Batteries 129 mm wide, with a 1.5 mm bevel round the bottom, are lowered by their straps through a deck opening 150 wide into a steel well of the same width and 482 long. Whoever lowers them can't see the bottom, yet each battery must end up in the middle with about 1 mm of play and must not knock against the steel walls in driving. Each long wall has two pressed-in M5 nuts for cable clips outside; they stand 2 mm into the well, their middles 105 mm above the padded floor. Design the piece that lines each long wall, standing on the well's padded floor; bends at speed press the batteries against it with less than 20 N. Two go into each vehicle, 120 a year.

The job is guiding and cushioning along the whole well, so the section can be constant. An EPDM strip, extruded and cut to 476 mm, does both; a year's need is 57 m, and the die is a simple one.

The lower 20 mm is 10 thick. Two strips leave 150 − 20 = 130 mm for a battery of 129, which is the 1 mm of play asked for.

Above that a ramp 40 high thins the strip to 0.5 at its top. A battery that comes down hard against one wall meets this edge with its 1.5 mm bevel, slides onto the ramp and is steered to the middle. The slope is only 13° from upright, so the battery's own weight carries it down. The flat back gives the glue its full 60 mm height.

The strip can guide a battery from hard against the wall only if the wall above it is smooth. Clip nuts there stand 2 mm proud and the bevel clears only 1.5, so the battery can catch on a nut by 0.5 mm before it reaches the ramp. The walls' designer is therefore asked to leave out these nuts and to have holes of 4.2 mm tapped M5 in the 3 mm walls. With clips 3 mm thick, screws 6 mm long then end flush inside; screws of 8 mm would stand 2 mm into the well again. Down such a wall the battery meets nothing before the strip's 0.5 mm edge, which its bevel clears by 1 mm.

The part in FreeCAD (millimetres):

```python
"""Battery spacer. A rubber strip whose ramp steers a battery into its place from anywhere in the deck's opening."""

import FreeCAD as App
import Part
from FreeCAD import Vector

PAD_L = 476
SPACER_H, SPACER_T, SPACER_RAMP, SPACER_LAND = 60, 10, 40, 0.5
SPACER_SECTION = ((0, 0), (SPACER_T, 0), (SPACER_T, SPACER_H - SPACER_RAMP), (SPACER_LAND, SPACER_H), (0, SPACER_H))


def outline(*corners):
    points = [Vector(-PAD_L / 2, y, z) for y, z in corners]
    return Part.Face(Part.makePolygon(points + points[:1]))


spacer = outline(*SPACER_SECTION).extrude(Vector(PAD_L, 0, 0))

result = spacer
Part.show(result)
```
